A small circuit board must stay inside a robot's base while the rest of the opening in the foot is uncovered for service. Measured from the shoulder axis, this rear part of the opening is 96 mm wide and runs from x = -70 back to x = -128; round it lies a recess 120 mm wide that ends at x = -140 and is 6 mm deep from the table, with M4 threads at x = -122 and -82, y = ±54. The board measures 46 x 84 mm, centred on x = -94, with M3 holes on 37 x 75 mm, and needs 5 mm of air under it; its plugs are pushed on by hand from above, 500 trays a year.

The tray closes the opening's rear part and carries the board, so one flat sheet does both jobs. It is laser cut from DC01 and zinc plated.

It is 118 mm wide and runs from x = -139 to just behind x = -70, so it has 1 mm of play in the recess and leaves a narrow seam to the next plate. Four M4 screws hold it from below. At 1.9 mm thick it leaves about 4 mm to the table, enough for low button heads of 2.2 mm.

The board stands on four clinched standoffs in 4.2 mm holes. They are 8 mm long from the sheet's underside, which leaves 6 mm of air. They leave no screw heads underneath, and the soft sheet suits them. But standoffs of this size want about 6 mm from their centre to the sheet's edge, or the edge bulges and they hold less well. With the board at x = -94 the front two would have only 5.25 mm, and 5.5 mm at most if the tray ran right up to x = -70. So the four holes, and the board with them, are centred on x = -95, which gives 6.25 mm. That misses the place asked for by 1 mm, and the lead engineer must agree to it before the tray is made. Behind the board the opening still has 10 mm to spare. The screws at y = ±54 lie outside the board, close to its corners, so pushing on a plug hardly bends the sheet.

The part in FreeCAD (millimetres):

```python
"""Board tray. x counts from the shoulder axis, and z from the tray's underside, 4.1 mm above the table."""

import FreeCAD as App
import Part
from FreeCAD import Vector

RECESS_PLAY = 0.5  # here the width of the seam between the tray and the next plate
HATCH_HALF, HATCH_BACK, HATCH_LAP = 48, -128, 11  # opening in the foot
TRAY_X = -70  # the board's tray closes it behind this line, and the bottom plate in front
STEEL_T = 1.9
ENCODER_BOARD = (46, 84)
ENCODER_BOARD_AT = (-95, 0)  # leaves the front standoffs 6.25 to the tray's edge
BOARD_EDGE = 4.5
CLEAR = {3: 3.4, 4: 4.5, 5: 5.5, 6: 6.6, 10: 11}


def pairs(xs, y, z):
    """Points on both sides of the middle plane."""
    return [Vector(x, side * y, z) for x in xs for side in (-1, 1)]


def cut_holes(shape, points, d):
    """Takes through holes out of the part."""
    over = 1
    tools = [Part.makeCylinder(d / 2, STEEL_T + 2 * over, p - Vector(0, 0, over)) for p in points]
    return shape.cut(tools)


def upright_edges(shape, x):
    return [e for e in shape.Edges if e.BoundBox.ZLength > STEEL_T / 2 and abs(e.CenterOfMass.x - x) < 1e-3]


TRAY_SCREWS = pairs((HATCH_BACK + 6, TRAY_X - 12), HATCH_HALF + 6, 0)
STANDOFFS = pairs(
    (ENCODER_BOARD_AT[0] + BOARD_EDGE - ENCODER_BOARD[0] / 2, ENCODER_BOARD_AT[0] + ENCODER_BOARD[0] / 2 - BOARD_EDGE),
    ENCODER_BOARD[1] / 2 - BOARD_EDGE, 0)

# What covers the hatch behind the seam
back = HATCH_BACK - HATCH_LAP
front = TRAY_X - RECESS_PLAY / 2
half = HATCH_HALF + HATCH_LAP
tray = Part.makeBox(front - back, 2 * half, STEEL_T, Vector(back, -half, 0))
tray = tray.makeFillet(14, upright_edges(tray, back))
tray = tray.makeFillet(2, upright_edges(tray, front))

tray = cut_holes(tray, TRAY_SCREWS, CLEAR[4])
tray = cut_holes(tray, STANDOFFS, 4.2)  # clinch standoffs

result = tray
Part.show(result)
```
